Once a power module is filled with gel, its middle is closed by this piece. Datum: middle of the cooler face, z up, mm.

- It lies at z = 27.5 on shelves beyond x = ±32.5, and on 3 mm ledges of two covers, whose edges are at y = -20 and 50. Beyond x = ±42 it may run on to y = 54.5.
- The case's sides, x = ±46, and beyond x = ±42 its back, y = 52, must be lapped down to z = 24.
- Post bosses, 8.5 across, pass through: x = 40, y = -14.5, 10.5, 29.5, 39; x = -40, y = -14.5, -5, 8, 39.
- All posts but (40, -14.5) and (-40, 39) are live. 1,800 V stands between those at (40, 10.5) and (40, 29.5): 25 of creepage, of which each boss gives 8 above z = 27.5. Round live posts the shelves are recessed 1 deep, 15.6 square.
- M3 countersunk screws at (40, -1.5) and (-40, 21); adhesive seals the seams.
- Gel surface z = 23.5.

20,000 a year.

Creepage shapes this lid. Flat, it would leave 5.5 mm of each boss and the 10.5 mm between them, 21.5 mm in all. Instead each live post stands in a moat 13.5 mm across at its floor and 2.5 mm deep, so the path goes down the boss, over the moat's floor, up its wall, across the top and down again: 2 x (8 + 2.5 + 2.5) + 5.4, about 31 mm.

The moats cut through the full 2.5 mm plate, so a 1 mm floor closes each from below, in the shelf's recess, and ties the skirt to the top. The holes leave 0.3 mm round the bosses, which narrow upward as they do.

The skirt reaches down to z = 24 outside the case and laps the seam. Under the open middle a rib frame of 50 x 30 mm, 2.5 mm deep, stiffens the plate and stays 1.5 mm above the gel.

Glass-filled PPS insulates and holds its shape when hot. It must be a glass and mineral filled grade with a tracking index of 600; common glass-filled ones reach only about 150, and a live path would char across them sooner. Injection moulding forms everything; two countersinks take the screws. Straight walls would drag as the lid leaves the mould, so all have 1° of draft, about 0.04 mm over 2.5 mm. The moats and the screw holes widen upward, the holes for the bosses downward; the rib frame and the moats' floors narrow downward.

CAD program (OpenSCAD, mm):

```openscad
// Lid.

$fn = 96;

BASE_W = 100;
BASE_L = 140;
DRAFT = 1;
WALL = 2.5;
FLARE = WALL * tan(DRAFT);  // what draft adds to a radius over the plate's thickness
GAP = 0.3;
EDGE_R = 1;
CASE_W = 97;
CASE_FRONT = -56.7;
CASE_BACK = 54.5;
RIB_T = 1.5;
RIB_PITCH = 4;
RIB_Z = 12;
RIBS = 3;
DECK_Z = 30;
DECK_FRONT = -57;  // front of the whole deck, which the lid's cut at LID_FRONT removes
SKIRT_Z = RIB_Z + RIBS * RIB_PITCH;
RIM_Z = DECK_Z - WALL;
LID_FRONT = -20;
LID_BACK = 50;
WING_X = 42;
LID_FRAME = [50, 30];  // stiffening rib under the lid
LID_FRAME_Y = 23;
HEAD_CONE_D = 6.3;
LID_SCREW_D = 3;
POST_X = 40;
BOSS_D = 8.5;
MOAT_D = 13.5;  // at its floor
FLOOR_W = 15;  // closes each moat and ties the lid's skirt to its top
FLOOR_T = 1;
MOUNTS = [[POST_X, -14.5], [-POST_X, 39]];  // these only carry the driver board
MOATS = [
    [POST_X, 10.5], [POST_X, 29.5], [POST_X, 39],
    [-POST_X, -14.5], [-POST_X, -5], [-POST_X, 8]
];
POSTS = concat(MOUNTS, MOATS);
LID_SCREWS = [[POST_X, -1.5], [-POST_X, 21]];
TAB_Z = 40;
eps = 0.01;

// Housing between its end blocks, narrowing upward, with rounded corners.
module housing(inset, shoulder, height) {
    x = CASE_W / 2 - inset;
    front = shoulder + inset;
    back = CASE_BACK - inset;
    lean = x * tan(DRAFT);
    drop = EDGE_R / cos(DRAFT);
    side = EDGE_R * tan(DRAFT) - drop;  // from a corner to the centre of its rounding
    hull()
        for (at = [
            [x - EDGE_R, front - side], [x - EDGE_R, back + side],
            [0, back + lean - drop],
            [-x + EDGE_R, back + side], [-x + EDGE_R, front - side],
            [0, front - lean + drop]
        ])
            translate(at)
                cylinder(h = height, r1 = EDGE_R, r2 = EDGE_R - height * tan(DRAFT));
}

// Block true to size at SKIRT_Z, that narrows upward (way -1: widens).
module drafted_block(x, front, back, way = 1) {
    low = way * SKIRT_Z * tan(DRAFT);
    high = way * (SKIRT_Z - TAB_Z) * tan(DRAFT);
    bottom = [2 * (x + low), back - front + 2 * low];
    top = [2 * (x + high), back - front + 2 * high];
    translate([0, (front + back) / 2, 0])
        linear_extrude(height = TAB_Z, scale = [top[0] / bottom[0], top[1] / bottom[1]])
            square(bottom, center = true);
}

// The skirted top of the module.
module deck() {
    difference() {
        translate([0, 0, SKIRT_Z])
            housing(0, DECK_FRONT, DECK_Z - SKIRT_Z);
        translate([0, 0, SKIRT_Z - eps])
            housing(WALL - GAP, CASE_FRONT, RIM_Z - SKIRT_Z + eps);
    }
}

// Block with corners of radius r at its top, that narrows downward (way -1: widens).
module frame_block(r, way = 1, over = 0) {
    x = LID_FRAME[0] / 2 - EDGE_R - RIB_T;
    y = LID_FRAME[1] / 2 - EDGE_R - RIB_T;
    hull()
        for (at = [[x, y], [-x, y], [-x, -y], [x, -y]])
            translate([at[0], at[1], -over])
                cylinder(h = WALL + eps + 2 * over, r1 = r - way * FLARE, r2 = r);
}

module frame() {
    translate([0, LID_FRAME_Y, RIM_Z - WALL])
        difference() {
            frame_block(EDGE_R + RIB_T);
            frame_block(EDGE_R, way = -1, over = eps);
        }
}

module countersunk_hole() {
    translate([0, 0, -WALL - eps])
        cylinder(h = WALL + 2 * eps, r1 = LID_SCREW_D / 2 + GAP, r2 = LID_SCREW_D / 2 + GAP + FLARE);
    translate([0, 0, -HEAD_CONE_D / 2])
        cylinder(h = HEAD_CONE_D / 2 + eps, r1 = 0, r2 = HEAD_CONE_D / 2 + eps);
}

module lid() {
    difference() {
        intersection() {
            union() {
                deck();
                for (at = MOATS)
                    translate([at[0], at[1], RIM_Z - FLOOR_T])
                        linear_extrude(height = FLOOR_T + eps, scale = 1 + 2 * FLOOR_T * tan(DRAFT) / FLOOR_W)
                            square(FLOOR_W, center = true);
                frame();
            }
            drafted_block(BASE_W / 2, LID_FRONT + GAP, BASE_L);
        }
        // room between the wings
        drafted_block(WING_X + GAP, LID_BACK - 2 * GAP, BASE_L, way = -1);
        for (at = MOATS)
            translate([at[0], at[1], RIM_Z])
                cylinder(h = WALL + eps, r1 = MOAT_D / 2, r2 = MOAT_D / 2 + FLARE);
        for (at = POSTS)
            translate([at[0], at[1], RIM_Z - FLOOR_T - eps])  // narrows upward, as the boss does
                cylinder(h = WALL + FLOOR_T + 2 * eps, r1 = BOSS_D / 2 + GAP,
                         r2 = BOSS_D / 2 + GAP - (WALL + FLOOR_T) * tan(DRAFT));
        for (at = LID_SCREWS)
            translate([at[0], at[1], DECK_Z])
                countersunk_hole();
    }
}

lid();
```
